To lock pruning shears shut, a thumb swings this link through 45° between a locked and a parked position. Seen from the front and measured from its hinge in the locked position, it turns on a 4 mm post, carries a pin with a 3 mm shank at (12.75, -1.5) and rests on a disc spring 8 mm across that presses with 100 N; parking turns it clockwise. Beside the hinge is the edge of a plastic collar, running through (-8.25, 3), (-6.75, -2), (-4.75, -8.5) and (-1.5, -9.7), and the link must land on it when parked and just beyond the locked position; the thumb pushes with up to 20 N, the tool lives outdoors, and 200,000 a year are needed.

All the motion is in one plane, so a flat link will do: C45 strip, 1.5 mm thick, pierced and blanked in one die, then hardened, tumbled and blackened.

The hinge hole is 4.2 mm, for free running on the post, and the pin's hole is 3.1 mm. About 2 mm of steel or more is left round each, so the webs are wider than the strip is thick and punch cleanly. The link is wide enough round the hinge to cover the whole 8 mm spring.

A tail on the far side of the hinge limits the swing both ways. Its long flank lies just off the collar's edge when locked and touches it about 3° further on. Its lower corner swings round and lands on the same edge at 45°. No separate stop is needed.

The part in OpenSCAD (millimetres):

```openscad
// Catch.

$fn = 96;

NOTCH_Y = -40;
RIVET_X = 6.25;
RIVET_Y = -40.5;
PIN_X = 6.5;
RIVET_HOLE = 3.1;
STUD_D = 4;
PIN_AT = [RIVET_X + PIN_X, NOTCH_Y - STUD_D / 2 - RIVET_Y];
CATCH_T = 1.5;
CATCH_HOLE = 4.2;
TAIL = [[1.6, -9.1, 1.2], [-5.7, -4.4, 8], [-8.3, 3.4, 1.5]];  // meets the left collar when off, and 3 degrees past on
CATCH = [[0, 4.6, 12], [16.5, 1.7, 3.3], [16.5, -5.2, 3.3], [2.2, -4.5, 1.5], each TAIL];

eps = 0.01;

function xy(corner) = [corner[0], corner[1]];
function unit(v) = v / norm(v);

// Arc of radius r that rounds the corner p between its neighbours a and b
function corner_arc(a, p, b, r, steps = $fn / 4) =
    let (
        u = unit(a - p),
        v = unit(b - p),
        half = acos(u * v) / 2,
        inward = unit(u + v),
        centre = p + inward * r / sin(half),
        middle = atan2(-inward[1], -inward[0]),
        turn = sign(u[1] * v[0] - u[0] * v[1])
    )
    [for (i = [0 : steps])
        let (angle = middle + turn * (90 - half) * (2 * i / steps - 1))
        centre + r * [cos(angle), sin(angle)]];

// Polygon of [x, y, radius] corners
module rounded_polygon(corners) {
    n = len(corners);
    polygon([for (i = [0 : n - 1])
        each corner_arc(
            xy(corners[(i + n - 1) % n]),
            xy(corners[i]),
            xy(corners[(i + 1) % n]),
            corners[i][2]
        )]);
}

module hole(d) {
    translate([0, 0, -eps])
        cylinder(d = d, h = CATCH_T + 2 * eps);
}

difference() {
    linear_extrude(CATCH_T)
        rounded_polygon(CATCH);
    hole(CATCH_HOLE);
    translate(PIN_AT)
        hole(RIVET_HOLE);
}
```
